- Job: close the rear of a prosthetic wrist's coupling ring, hold the electrical plug on its axis, and hold the pin that trips the hand's release.
- x runs along the wrist axis, positive toward the hand; x = 0 lies 1.5 mm behind the front face of the coupling ring.
- The coupling ring has a 28 mm bore, open to the rear at x = -16.5, with a 2.7 mm key notch at the top, from there to x = -13.
- Behind the ring lies a lip with a 26 mm hole.
- The plug has an M10 x 0.75 thread, 6.4 mm long, ending at x = -12.4.
- Trip pin: 3 x 14 mm hardened dowel, parallel to the axis at 8.7 mm radius, 210° from the thumb side by way of the top. It must reach x = -4.8.
- To release the hand the wearer puts 1.2 N m on that pin.
- Indoors and outdoors, some dust; 200 a year.

1.2 N m at 8.7 mm radius is 138 N on the side of the trip pin, about 4 mm in front of its seat. Held over 6.4 mm, the pin presses on its hole with some 57 MPa at the edge. 7075 takes that easily, and it turns well and is light.

The disc has a press seat of 28.05 mm, 4.1 mm long with a 0.3 mm lead-in, for the coupling ring's 28 mm bore. A 25 mm boss behind it passes through the lip with 0.5 mm to spare a side and gives plug and pin their full 6.4 mm of length.

The press fit alone shouldn't set the angle at which the hand releases. A 2.5 mm key pin in a radial hole at x = -14.5 stands 2.5 mm proud, in the ring's notch. Its hole and the 2.98 mm press hole of the trip pin are made in one jig, so their angle repeats.

The model, in CadQuery:

```python
"""Plug carrier."""

import math
import cadquery as cq

LEAD_IN = 0.3
ROLL = 30  # degrees by which the handshake position lies past a quarter turn of the wrist
INSERT_BORE = 28
INSERT_X0 = -16.5
INSERT_FLOOR = -12.4
CARRIER_X0 = -18.8
CARRIER_BOSS = 25
KEY_PIN = (2.5, 6)
KEY_PROUD = 2.5
CARRIER_KEY_X = -14.5
LOCK_BALLS = 7
TRIP_R = 8.7
TRIP_SEAT = 2.98
PLUG_THREAD = 10
HANDSHAKE = ROLL + 90


def polar(radius, angle, about=(0, 0)):
    return about[0] + radius * math.cos(math.radians(angle)), about[1] + radius * math.sin(math.radians(angle))


def turned(profile):
    """Revolves (place along the axis, diameter) points."""
    points = [(place, d / 2) for place, d in profile]
    return cq.Workplane("XY").polyline(points).close().revolve(360, (0, 0, 0), (1, 0, 0))


LOCK_ANGLES = [360 * k / LOCK_BALLS - 90 for k in range(LOCK_BALLS)]
TRIP_AT = polar(TRIP_R, LOCK_ANGLES[0] + HANDSHAKE + 180)

tight = INSERT_BORE + 0.05
carrier = turned([(CARRIER_X0, PLUG_THREAD), (CARRIER_X0, CARRIER_BOSS), (INSERT_X0, CARRIER_BOSS), (INSERT_X0, tight),
                  (INSERT_FLOOR - LEAD_IN, tight), (INSERT_FLOOR, tight - 2 * LEAD_IN), (INSERT_FLOOR, PLUG_THREAD)])

trip_seat = cq.Workplane("YZ", origin=(CARRIER_X0, *TRIP_AT)).circle(TRIP_SEAT / 2).extrude(10)

key_d, key_length = KEY_PIN
key_hole = (
    cq.Workplane("XY", origin=(CARRIER_KEY_X, 0, INSERT_BORE / 2 + KEY_PROUD))
    .circle(key_d / 2)
    .extrude(-key_length)
)

result = carrier.cut(trip_seat).cut(key_hole)
```
